- The soft cushion through which eyeglasses rest on one side of the nose, sixteen hours a day. Two per pair: 40,000 a year.
- Datum: the cushion's back plane, facing away from the nose.
- Hard polycarbonate core, to be held for good: a round-ended plate 8.4 x 5.6 x 1 mm, lying 0.5 to 1.5 mm below the datum. Toward its ends its nose side falls away to a 19.5 mm radius.
- The plate has two 1.2 mm through holes, 6.1 mm apart lengthwise.
- A 4.7 x 3.7 mm platform on the plate comes up to the datum. A wire eye bears on it, so it must stay bare.
- On the platform stands the core's stud, which the eye holds: a neck 2.4 x 1.4 mm and 1.1 mm high, then a head 4.3 x 3.3 x 1.1 mm.
- Loads: about 0.07 N of weight; 1 to 3 N of pull from a cloth or fingernail.
- Sweat, skin oil, soap.

Silicone is soft, kind to skin and unharmed by sweat, but it does not bond to polycarbonate. The cushion is therefore moulded around the core and locked by shape. It covers the plate with 0.5 mm at the back and 0.5 to 0.8 mm on the nose side. The two skins join round the rim, where about 1 mm of silicone stands, and through the two holes. Each plug has 1.13 mm² and, at an assumed 7 MPa, bears about 8 N, against 3 N from a fingernail.

That cover sets the thickness: 2.3 mm at the crown. In outline the pad is an ellipse of 11.5 x 8 mm, which spreads the weight. The nose side is a shallow dome of 20 mm radius, and the edges are rounded to 0.4 mm so that none digs in.

The mould parts round the rim, so the face on the skin has no seam. It takes in the stud and shuts on the platform's edge, 0.2 mm wide round the stud's head, which keeps silicone off the place where the wire bears.

CAD program (CadQuery, mm):

```python
"""Nose pad. The origin lies 0.55 mm above the datum, halfway up the core's neck; the nose side faces -Z."""

import cadquery as cq

PAD_L, PAD_W, PAD_T, PAD_DOME_R, PAD_EDGE_R = 11.5, 8, 2.3, 20, 0.4
PLATE_L, PLATE_W, PLATE_T, PAD_SKIN = 8.4, 5.6, 1, 0.5  # the plate lies buried, under a skin of silicone on both faces
KEY_D, KEY_PITCH = 1.2, 6.1  # the two skins join through a hole at each end of the plate
PLATFORM_L, PLATFORM_W = 4.7, 3.7  # flush with the pad's back: the eye bears on it, and the mould shuts on it
WIRE_D, PAD_PLAY = 1, 0.1  # the play lets the pad rock onto the nose
NECK_L = WIRE_D + PAD_PLAY


def dome(radius):
    return cq.Workplane("XZ", origin=(0, 0, PAD_DOME_R - PAD_T - NECK_L / 2)).sphere(radius)


def make_pad_core():
    plate = (
        cq.Workplane("XY", origin=(0, 0, -NECK_L / 2 - PAD_SKIN))
        .slot2D(PLATE_L, PLATE_W, 90)
        .rarray(1, KEY_PITCH, 1, 2)
        .circle(KEY_D / 2)
        .extrude(-PLATE_T)
        .intersect(dome(PAD_DOME_R - PAD_SKIN))
    )
    platform = (
        cq.Workplane("XY", origin=(0, 0, -NECK_L / 2))
        .slot2D(PLATFORM_L, PLATFORM_W, 90)
        .extrude(-PAD_SKIN)
    )
    return plate.union(platform)


def cushion():
    return (
        cq.Workplane("XY", origin=(0, 0, -NECK_L / 2))
        .ellipse(PAD_W / 2, PAD_L / 2)
        .extrude(-2 * PAD_T)
        .intersect(dome(PAD_DOME_R))
        .edges("not %LINE")
        .fillet(PAD_EDGE_R)
    )


result = cushion().cut(make_pad_core())
```
